This column carries a robot arm on a wheeled cart. Its lower end stands on a steel plate, z = 0, and the arm's foot rests at z = 286 mm.

- Plate: four M8 screws from below on a 132 mm circle at 45°, reaching 15 mm in. On the same circle an 8 mm dowel at 90° and a relieved 8 mm pin at 250° stand 11 mm proud. A cable hole of 80 mm lies in the middle.
- Foot: 150 mm round, with a pilot 118.9 mm across and 4 mm long. Four M8 screws on 132 mm at 45° reach 18 mm in. An 8 mm dowel at 90° sits between foot and column.

Arm and load weigh 25 kg and tilt the column with up to 150 N m. The arm's supply leads run up inside. Wiped with disinfectant. 150 a year.

The bolt circle sets the wall. M8 threads at 66 mm radius need metal on both sides, so I use thick tube, 150 mm outside and 118 inside. That leaves about 3 mm inside each thread and 5 outside. Stress hardly matters: 150 N m on a section modulus of 204,000 mm³ is 0.7 MPa. Aluminium 6061-T6 keeps it light, and the wide bore leaves room for the leads.

It is turned from tube and faced square at both ends, because those faces set the arm upright. A recess of 119 mm, 4.5 mm deep, centres the foot. The M8 threads are 20 mm deep at each end. Below, two 8.03 mm holes slide over the plate's pins; above, an 8 mm reamed hole holds the foot's dowel. A groove 3 mm wide and 1 mm deep runs round the outside near the top, its edges broken 0.3 mm.

CAD program (CadQuery, mm):

```python
"""Pedestal."""

import math
import cadquery as cq

PITCH = 1.25  # M8, ISO 261, coarse
EDGE = 0.5  # lead-in chamfer of turned edges
EDGE_BREAK = 0.3  # on cut edges that a hand meets


def polar(r, angle, z=0):
    return (r * math.cos(math.radians(angle)), r * math.sin(math.radians(angle)), z)


def drill(d, depth, thread=0, pitch=0, lead=0.5):
    """A blind hole's tool, up from the origin, from a little below its mouth to the drill's point."""
    r, core = d / 2, (d - pitch) / 2
    step = [(r, thread), (core, thread)] if thread else []
    points = [(0, -lead), (r, -lead), *step, (core, depth), (0, depth + 0.6 * core)]
    return cq.Workplane("XZ").polyline(points).close().revolve(360, (0, 0, 0), (0, 1, 0))


def downward(tool):
    return tool.rotate((0, 0, 0), (1, 0, 0), 180)


PEDESTAL_D, PEDESTAL_WALL, PEDESTAL_HIGH = 150, 16, 286
FOOT_CIRCLE = 132
# centres the arm's foot in the pedestal; a dowel clocks it, and two pins set the pedestal on the frame
PILOT_R, PILOT_DEEP, PILOT_PIN = 59.5, 4, 8

OUTER = PEDESTAL_D / 2
INNER = OUTER - PEDESTAL_WALL
SEAT = PEDESTAL_HIGH - PILOT_DEEP - 0.5
SEAT_EDGE = 0.2
PEDESTAL_GROOVE = (OUTER - 1, PEDESTAL_HIGH - 25, PEDESTAL_HIGH - 22)  # the ring line under the arm's foot
KEY_PLAY = 0.03

groove_r, groove_low, groove_high = PEDESTAL_GROOVE
PEDESTAL_PROFILE = [
    (INNER, EDGE),
    (INNER + EDGE, 0),
    (OUTER - EDGE, 0),
    (OUTER, EDGE),
    # ring line
    (OUTER, groove_low - EDGE_BREAK),
    (OUTER - EDGE_BREAK, groove_low),
    (groove_r, groove_low),
    (groove_r, groove_high),
    (OUTER - EDGE_BREAK, groove_high),
    (OUTER, groove_high + EDGE_BREAK),
    # top and pilot bore
    (OUTER, PEDESTAL_HIGH - EDGE),
    (OUTER - EDGE, PEDESTAL_HIGH),
    (PILOT_R + EDGE, PEDESTAL_HIGH),
    (PILOT_R, PEDESTAL_HIGH - EDGE),
    (PILOT_R, SEAT),
    (INNER + SEAT_EDGE, SEAT),
    (INNER, SEAT - SEAT_EDGE),
]

part = cq.Workplane("XZ").polyline(PEDESTAL_PROFILE).close().revolve(360, (0, 0, 0), (0, 1, 0))

# tapped M8 holes at both ends
bolt = drill(8, 20 + 3 * PITCH, thread=20, pitch=PITCH)
for angle in (45, 135, 225, 315):
    part = part.cut(bolt.translate(polar(FOOT_CIRCLE / 2, angle)))
    part = part.cut(downward(bolt).translate(polar(FOOT_CIRCLE / 2, angle, PEDESTAL_HIGH)))

# sliding fits for a dowel and a diamond pin below, and a seat for the dowel of the arm's foot
pin = drill(PILOT_PIN + KEY_PLAY, 13)
for angle in (90, 250):
    part = part.cut(pin.translate(polar(FOOT_CIRCLE / 2, angle)))
part = part.cut(downward(drill(PILOT_PIN, 13)).translate(polar(FOOT_CIRCLE / 2, 90, PEDESTAL_HIGH)))

result = part
```
